This axle carries one driven wheel of a 67 kg indoor robot and takes its torque from a gearhead. All positions run outward from the gearhead's mounting face.

- The gearhead's 10 mm shaft ends at 32 mm and must not touch the axle.
- A loose coupling disc, 26 mm across and 4 mm thick, floats outward of a hub face at 15 mm. It has four notches 5 mm wide, open at the rim, with their floors 7.5 mm from the centre; the hub fills two opposite ones.
- Two 6202 bearings (15 × 35 × 11) fill 23 to 45 mm. Inboard of them the housing's bore is 28 mm.
- A 7 mm spacer follows, then the wheel: bore 15 mm, width 32 mm, from 52 to 84 mm, keyed 5 × 5 × 20 and held by an M6 end screw.
- Outside the wheel there are 27 mm in which to draw it off.

The wheel bears up to 187 N and the peak torque is 5.04 N m. Make 600 a year.

Everything lies on one centre line, so this is a turned part, in C45 for the key and the dogs.

The inner end is a 26 mm flange starting at 19.6 mm, which leaves the disc 0.6 mm of end float. Two dogs, 4.9 mm wide and 4 mm high, are milled on its face to slide in the notches. At peak torque each bears 5.04 / (2 × 0.011) = 229 N. An 11 mm socket, down to 34 mm, clears the gearhead's shaft by 0.5 mm all round.

The journal is 15.01 mm for a tight fit in the bearings. Beyond them it drops to 14.98 mm, so the wheel slides on. The axle ends at 78 mm: 26 mm inside the wheel, just short of the 27 mm available to draw it off.

With 78 N of drive added, the wheel's load is 202 N, 28.5 mm outside the outer bearing's middle: 5,800 N mm, or 17 MPa in the solid 15 mm section.

The model, in CadQuery:

```python
"""Axle. The dogs on its flange take the coupling's disc, and its socket clears the gearhead's shaft; its journal takes both bearings and the keyed wheel."""

import cadquery as cq

TRACK = 400
WHEEL_W = 32
GEAR_X = 132
GEAR_SHAFT_L = 32
BEARING, BEARING_GRIP, WHEEL_PLAY = (15, 35, 11), 0.01, 0.02  # 6202, on an m5 journal in an M7 seat
HOUSING_SEAT = 23
COUPLING_D, COUPLING_Z, COUPLING_L, COUPLING_PLAY, DISC_T, SHAFT_ROOM = 26, 3.5, 11.5, 0.6, 4, 11  # the shaft stands free in disc and axle
NOTCH_W = 5
DOG_BORE = 19
DOG_PLAY = 0.1
DOG_LEAD = 0.5
AXLE_HUB_D = 20
AXLE_RELIEF = 0.5
WHEEL_SEAT = 26
WHEEL_KEY = (5, 20)
AXLE_START, SOCKET_END = COUPLING_Z + COUPLING_L + DISC_T + COUPLING_PLAY, GEAR_SHAFT_L + 2
WHEEL_START = TRACK / 2 - WHEEL_W / 2 - GEAR_X
AXLE_END = WHEEL_START + WHEEL_SEAT


def turned(*profile):
    """A round piece from its half section, as radius and height."""
    return cq.Workplane("XZ").polyline(profile).close().revolve(360, (0, 0, 0), (0, 1, 0))


SEAT_END = HOUSING_SEAT + 2 * BEARING[2]
KEY_Z = WHEEL_START + WHEEL_W / 2 - 3
WHEEL_SCREW_DEPTH = 14


def dogs():
    """Two dogs of the coupling, which stand on z = 0 at both ends of the y axis."""
    inside, outside = DOG_BORE / 2, COUPLING_D / 2
    return (
        cq.Workplane("XY")
        .box(NOTCH_W - DOG_PLAY, 2 * COUPLING_D, DISC_T, centered=(True, True, False))
        .edges("|Y and >Z")
        .chamfer(DOG_LEAD)
        .intersect(turned((inside, 0), (outside, 0), (outside, DISC_T), (inside + DOG_LEAD, DISC_T), (inside, DISC_T - DOG_LEAD)))
    )


hub, journal, nose, socket, (key_w, key_l) = AXLE_HUB_D / 2, (BEARING[0] + BEARING_GRIP) / 2, (BEARING[0] - WHEEL_PLAY) / 2, SHAFT_ROOM / 2, WHEEL_KEY
rim, back = COUPLING_D / 2, HOUSING_SEAT - AXLE_RELIEF
part = turned((socket + 0.5, AXLE_START), (rim, AXLE_START), (rim, back), (hub, back), (hub, HOUSING_SEAT), (journal, HOUSING_SEAT),
              (journal, SEAT_END), (nose, SEAT_END + 1), (nose, AXLE_END - 0.5), (nose - 0.5, AXLE_END),
              (3, AXLE_END), (3, AXLE_END - WHEEL_SCREW_DEPTH), (0, AXLE_END - WHEEL_SCREW_DEPTH),
              (0, SOCKET_END), (socket, SOCKET_END), (socket, AXLE_START + 0.5))
part = part.union(dogs().rotate((0, 0, 0), (1, 0, 0), 180).translate((0, 0, AXLE_START)))

# keyway, DIN 6885
keyway = (
    cq.Workplane("XZ", origin=(0, BEARING[0] / 2 - 3, KEY_Z))
    .slot2D(key_l, key_w, 90)
    .extrude(-5)
)

result = part.cut(keyway)
```
